- A base for three circuit boards and their sealed cover. It lies on the aluminium floor of a robot's hull and must pass the motor bridges' heat into it.
- Datum: centre of the middle board; x forward.
- Boards centred at y 0 and ±74, each on four M3 standoffs, 71 x 63 mm apart.
- Cover on six M3 standoffs at x -50.5 and 59.5, y 0 and ±78.
- Bridges press on heat pads, 20 x 36 mm, centred at x 12, y ±74.
- Screws come from below the floor: M5 at x 45, y ±100; M4 at x -51, y ±41.
- Motors above block a screwdriver. The loaded base must slide out forward from under them.
- Flat floor from x -58 and within y ±118.5; the battery's tray begins at x 67.
- 50 a year.

With motors overhead, the boards have to be built up on the bench and go in as one unit. So the base is a separate flat sheet, and every screw that holds it comes from below into a nut pressed into it: two M5 and two M4.

Heat settles the material and finish. The plate is bare 5052, 2 mm thick, and lies flat on the floor, so heat from the two pads spreads in it and crosses into the hull. The standoffs are pressed in from underneath through eighteen 4.2 mm holes, flush, so nothing lifts the plate off the floor.

The pressed-in parts set the length: from centre to edge the standoffs need about 6 mm and the M4 nuts about 7 mm. A plate of 121 mm, which ends 5.5 mm beyond each row of the cover's screws, would leave the nuts only 5 mm, so the edge would bulge and they would hold poorly. So the plate is 124 mm long, from x -58 to 66. That gives the nuts 7 mm and the standoffs at least 6.5 mm, and still lies on the flat floor and 1 mm clear of the tray. The width is 237 mm, all the flat floor there is between the bends at its sides. Laser cutting gives the outline and all 22 holes in one operation, and the plate needs no folding.

The model, in build123d:

```python
"""Driver plate."""

from functools import cache
from build123d import *

SIDES = (-1, 1)  # right, left; a y below is that of the left side
TANK_X, UPRIGHT_PITCH = 15, 320
UPRIGHT_XS = (TANK_X - UPRIGHT_PITCH / 2, TANK_X + UPRIGHT_PITCH / 2)
PAN_BOLT_Y = 100
SHEET_T = 2
TRAY_Y = 118
DRIVER_PLATE_X, DRIVER_SCREW = (-248, -124), (-241, 41)  # the edges keep 7 from the M4 nuts and 6.5 from the standoffs, so that they don't bulge
BOARD_L = 80
BOARD_W = 72
BOARD_INSET = 4.5
NODE_X, NODE_Y = -190, 74
COVER_X = (-235, -136)
COVER_EAR = (5.5, 10, 5)
COVER_EAR_YS = (-78, 0, 78)
CLINCH = {4: (5.4, 7.9, 2), 5: (6.4, 8.7, 2), 6: (8.7, 11, 4)}  # hole, body, height
STANDOFF_D = 4.2


def holes(points, d):
    """Round holes in the sketch that is being drawn."""
    with Locations(*points):
        Circle(d / 2, mode=Mode.SUBTRACT)


def grid(pitches, x=0, y=0):
    return [(x + a * pitches[0] / 2, y + b * pitches[1] / 2) for b in SIDES for a in SIDES]


BOARD_SCREWS = (BOARD_L - 2 * BOARD_INSET, BOARD_W - 2 * BOARD_INSET)
PAN_BOLT_AT = [(x, s * PAN_BOLT_Y) for x in UPRIGHT_XS for s in SIDES]
DRIVER_SCREW_AT = [(DRIVER_SCREW[0], s * DRIVER_SCREW[1]) for s in SIDES]
NODE_SCREW_AT = [p for y in (-NODE_Y, NODE_Y, 0) for p in grid(BOARD_SCREWS, NODE_X, y)]
COVER_SCREW_AT = [(x + s * COVER_EAR[0], y) for s, x in zip(SIDES, COVER_X) for y in COVER_EAR_YS]


@cache
def make_driver_plate():
    """Carries the three boards of the rear bay, and leads the bridges' heat into the hull's floor. Screwed from below, it slides out from under the motors.
    The middle board's centre, the brief's datum, lies here at x = -190, y = 0; z = 0 is the plate's underside."""
    with BuildPart() as plate:
        with BuildSketch():
            with Locations((sum(DRIVER_PLATE_X) / 2, 0)):
                RectangleRounded(DRIVER_PLATE_X[1] - DRIVER_PLATE_X[0], 2 * TRAY_Y + 1, 3)
            holes(NODE_SCREW_AT + COVER_SCREW_AT, STANDOFF_D)
            holes(PAN_BOLT_AT[:2], CLINCH[5][0])
            holes(DRIVER_SCREW_AT, CLINCH[4][0])
        extrude(amount=SHEET_T)
    return plate.part


result = make_driver_plate()
```
